Behind the magnets of a quadcopter's outrunner motor, a ring must close the magnetic path from pole to pole. It also forms the outside of the spinning bell. Heights are from the motor's mounting face, in mm.

- Fourteen magnets, alternating, 14 high and 21 degrees wide, outside diameter 45.04, from height 9.2 to 23.2. They are slid in from below and bonded. They put about 1.2 T into the air gap at radius 21.25.
- Above them an aluminium cap has a spigot of 45.15, whose unbroken part runs from 23.2 to 26.2, under a flange of 49.5. The ring is pressed on and must not stand out past the flange.
- A fixed dish, 48 across, lies below with its top at 5.5.
- 10,700 rpm, outdoors.
- Each gram counts, since it spins at the end of an arm.
- Yearly need: 8,000.

The ring has to carry flux, so it is steel, and S355 tube is close to the finished size. It is turned and bored in one chucking, which keeps the magnets' seat true to the outside, then coated against rust.

Half of each pole's flux passes along the wall: 1.2 T x 14 x 3.9 mm over the full wall's 37 mm² gives 1.75 T, about at the steel's knee. That settles the 2.2 mm wall, from a 45.10 mm bore to 49.5 mm outside. The bore gives 0.05 mm of press on the spigot.

Below the magnets there is little flux, so the wall thins to a 1 mm skirt, which ends 0.8 mm above the dish. A 45 degree cone joins the two bores and leads the magnets in. The ends are chamfered by 0.3 mm, so the ring starts squarely on the cap.

CAD program (build123d, mm):

```python
"""Flux ring. Its full wall lies behind the magnets; a cone leads them in from the thin skirt."""

from build123d import *

CORNER = 1
BELL_D = 49.5
STATOR_D = 42
STATOR_Z = 9.2
AIR_GAP = 0.25
MAGNET_THICK = 1.3
RING_BORE, RING_FROM, RING_TO = STATOR_D + 2 * (AIR_GAP + MAGNET_THICK), 6.3, 26.2
RING_SKIRT = 1  # the ring's wall below the magnets, where it carries little flux
LEAD_IN = 0.3


def outline(points, corner=CORNER):
    """A polygon with rounded corners."""
    turn = sum(a[0] * b[1] - b[0] * a[1] for a, b in zip(points, points[1:] + points[:1]))
    with BuildSketch(mode=Mode.PRIVATE) as shape:
        Polygon(*(points if turn > 0 else points[::-1]), align=None)
        if corner:
            fillet(shape.vertices(), corner)
    return shape.sketch


def turned(profile):
    """A half section of radii and heights, to be revolved about z."""
    return Plane.XZ * outline(profile, 0)


outside, bore, skirt = BELL_D / 2, RING_BORE / 2, BELL_D / 2 - RING_SKIRT
with BuildPart() as ring:
    revolve(turned([(skirt, RING_FROM), (outside, RING_FROM), (outside, RING_TO), (bore, RING_TO), (bore, STATOR_Z), (skirt, STATOR_Z - (skirt - bore))]).faces(), Axis.Z)
    chamfer([rim for end in ring.faces().filter_by(Axis.Z) for rim in end.edges()], LEAD_IN)

result = ring.part
```
